We need the piece that bolts a small servo motor to its machine and holds the front shaft bearing. Take x rearward from the mounting face, on the shaft axis.

- Machine: 40 mm square face, pilot 30 h7 x 2.5 mm, two 4.5 mm holes on a 46 mm circle at 45° and 225°.
- Shaft: 9 mm where it passes through the pilot's front.
- Bearing: 22 mm outside, x = 0.1 to 6.1, free to slide. A wave washer and shim, together 1.4 mm high, push on its front.
- Motor housing: joint at x = 5. Its nose is 36.36 mm outside, 34.4 mm inside, and reaches forward to x = 2.2. An O-ring of 0.8 mm cord lies round the nose. Hard resin fills the nose from x = 2.4 rearward, round a hole that narrows from 26.4 mm to 25.8 mm at x = 5.3 and is 23.4 mm behind that.
- Two M2.5 tie screws come from the rear on the same circle, at 135° and 315°; their tips end at x = 1.

The bearing presses sideways with 136 N. Dust and water jets, but not at the shaft, where the motor has only a narrow gap; up to 40 °C. Yearly need: 100,000.

Pilot and bearing seat must run true to each other, and the outline is a plain square. A380 is die-cast and then turned on both sides.

The seat is 22 mm and goes down to x = -1.3, which gives the washer and shim their 1.4 mm. That leaves a 1.2 mm front wall, with a 9.8 mm hole: 0.4 mm of gap round the shaft, which is no seal against water. Less a 0.3 mm chamfer on the bearing and another on the seat, the bearing lies on 4.3 mm of cylinder, so 136 N makes 136 / (22 x 4.3) = 1.4 MPa.

A ring-shaped recess takes the housing's nose. Its floor at x = 2.1 stays 0.1 mm clear, so the joint faces meet first. The bearing boss inside it is 25.2 mm across, with a 1.6 mm wall, and clears the resin by at least 0.2 mm. The recess's mouth is widened to 38.4 mm over 0.62 mm for the O-ring.

The tie-screw holes are tapped right through, and the screws reach 4 mm into them.

CAD program (CadQuery, mm):

```python
"""Front flange."""

import math
import cadquery as cq

FRAME = 40
FLANGE_T = 5
CORNER_R = 2.5
PILOT_D, PILOT_H = 30, 2.5
HOLE_CIRCLE, MOUNT_HOLE_D = 46, 4.5
CORNER = HOLE_CIRCLE / 2 * math.cos(math.radians(45))
MOUNT_HOLES = [(CORNER, CORNER), (-CORNER, -CORNER)]
TIE_HOLES = [(-CORNER, CORNER), (CORNER, -CORNER)]
SHAFT_GAP_D = 9.8
FRONT_WALL = 1.2  # ahead of the wave washer
FRONT_BOSS_D, FLANGE_FLOOR, NOSE_D = 25.2, 2.1, 36.4  # the bearing boss, and the recess round it that takes the housing's nose
STOCK = 0.4  # on machined faces
LEAD_IN, CAST_R = 0.3, 0.6
SHORT_DRAFT = 1.5
POCKET_DRAFT = 5
GLAND_DEPTH = 0.62
GLAND_W = 1
TIE_D = 2.5
FRONT_BEARING = (10, 22, 6)
FRONT_SEAT_FLOOR = FRONT_WALL - PILOT_H


def slope(degrees):
    return math.tan(math.radians(degrees))


def turned(profile):
    """A body of revolution from a profile of (place along the axis, diameter)."""
    return (
        cq.Workplane("XY")
        .polyline([(at, d / 2) for at, d in profile])
        .close()
        .revolve(360, (0, 0, 0), (1, 0, 0))
    )


def section(x):
    """The drafted outline of the flange at x."""
    inset = (FLANGE_T + STOCK - x) * slope(SHORT_DRAFT)
    side = FRAME - 2 * inset
    return cq.Sketch().rect(side, side).vertices().fillet(CORNER_R - inset)


def gland(at, d, way):
    """The mouth of a spigot's bore: the O-ring's seat, then a lead-in."""
    floor = at + way * GLAND_DEPTH
    return [(at, d + 2 * GLAND_W), (floor, d + 2 * GLAND_W), (floor, d + LEAD_IN), (floor + way * LEAD_IN, d)]


def boss_d(x):
    """The drafted diameter of the bearing boss at x."""
    return FRONT_BOSS_D + 2 * (FLANGE_T + STOCK - x) * slope(POCKET_DRAFT)


NOSE_SEAT_PROFILE = [*gland(FLANGE_T, NOSE_D, -1), (FLANGE_FLOOR, NOSE_D)]
FRONT_SEAT_PROFILE = [
    (FLANGE_T, FRONT_BEARING[1] + 2 * LEAD_IN),
    (FLANGE_T - LEAD_IN, FRONT_BEARING[1]),
    (FRONT_SEAT_FLOOR, FRONT_BEARING[1]),
    (FRONT_SEAT_FLOOR, SHAFT_GAP_D),
    (-PILOT_H - 1, SHAFT_GAP_D),
]

plate = (
    cq.Workplane("YZ")
    .placeSketch(section(0), section(FLANGE_T).moved(cq.Location(cq.Vector(0, 0, FLANGE_T))))
    .loft(ruled=True)
)

pilot = (
    cq.Workplane("YZ")
    .circle(PILOT_D / 2)
    .extrude(-PILOT_H)
    .faces("<X")
    .edges()
    .chamfer(LEAD_IN)
)

bearing_seat = turned([(FLANGE_T, 0), *FRONT_SEAT_PROFILE, (-PILOT_H - 1, 0)])

recess = (
    turned([(FLANGE_T, boss_d(FLANGE_T)), *NOSE_SEAT_PROFILE, (FLANGE_FLOOR, boss_d(FLANGE_FLOOR))])
    .faces("<X")
    .edges(cq.selectors.RadiusNthSelector(0))
    .fillet(CAST_R)
)

flange = plate.union(pilot).cut(bearing_seat).cut(recess)

for spots, d in ((MOUNT_HOLES, MOUNT_HOLE_D), (TIE_HOLES, TIE_D)):
    flange = (
        flange.copyWorkplane(cq.Workplane("ZY"))
        .pushPoints(spots)
        .cskHole(d, d + 0.3, 90)
    )

result = flange
```
